Between the worktop and the long shelf of a dresser, the back is boarded in three fields; this upright divides two of them. It stands between rails 157 mm apart and 22 mm thick. Their facing edges have central grooves, 6.2 mm wide and 10 mm deep, and a 5 mm, 45-degree chamfer in front. The visible fields on either side end 81.5 mm apart, and their 6 mm boards run 7.5 mm further in, where they must be free to swell. The rail above may press down with 300 N. There are two in each dresser, so 80 a year.

The awkward spot is the rails' chamfer, because a square shoulder would leave an open triangle at each end. I scribe the front shoulders instead: they run 5 mm past the rail's edge and slope back at 45 degrees, so they close over the chamfer. The slope stops at the rail's edge, 5 mm behind the front face, and the last 3 mm to the tenon are square, level with the rear shoulder. If the slope ran on behind the chamfer to the tenon, it would leave a triangular gap 3 mm high and 3 mm deep across each end, in sight beside the boards. The rear shoulders are square and can carry the load alone, 300 N on 81.5 x 8 mm, or 0.5 MPa.

The piece is oak, 22 mm thick to lie flush with the rails. Stub tenons 6 mm thick and 9.5 mm long use the grooves that are already there, so the rails need no mortises. Both long edges have a 10 mm deep groove, which leaves the boards 2.5 mm beyond their edges. The front edges have the same 5 mm chamfer as the rails. All of it is routed.

The model, in CadQuery:

```python
"""Lower muntin."""

import cadquery as cq

FRAME, BEVEL = 22, 5  # thickness of stiles and rails, chamfer round their panels
PLY, FIT, PLAY = 6, 0.2, 0.5  # thin panels and tenons, glue fit, room at a groove's floor
SLOT = PLY + FIT
GROOVE = 10
STUB = GROOVE - PLAY  # tongues and stub tenons
POST = 60
OUTER_X = 850
BACK_X, BACK_STILE = OUTER_X + POST / 2, 74
OPENING_X = (392, BACK_X - BACK_STILE)
BOARDED_Z = (1040, 1197)
MATCH_BOARD = 69
MATCH_BOARDS = (6, 9)
BOARDED_X = MATCH_BOARDS[1] * MATCH_BOARD / 2

wide = OPENING_X[0] - BOARDED_X
long = BOARDED_Z[1] - BOARDED_Z[0]

top = [
    (FRAME / 2, long / 2),
    (PLY / 2, long / 2),
    (PLY / 2, long / 2 + STUB),
    (-PLY / 2, long / 2 + STUB),
    (-PLY / 2, long / 2),
    (BEVEL - FRAME / 2, long / 2),  # the slope stops at the rail's edge
    (-FRAME / 2, long / 2 + BEVEL),
]
bottom = [(y, -z) for y, z in reversed(top)]

grooves = (
    cq.Workplane("XY")
    .rarray(wide - GROOVE, 1, 2, 1)
    .box(GROOVE, SLOT, long + 2 * STUB)
)

# Chamfered as a plain bar, because chamfer and slope end at the same corner
bar = (
    cq.Workplane("XY")
    .box(wide, FRAME, 2 * long)
    .edges("|Z")
    .edges("<Y")
    .chamfer(BEVEL)
)

result = (
    cq.Workplane("YZ")
    .polyline(top + bottom)
    .close()
    .extrude(wide / 2, both=True)
    .intersect(bar)
    .cut(grooves)
)
```
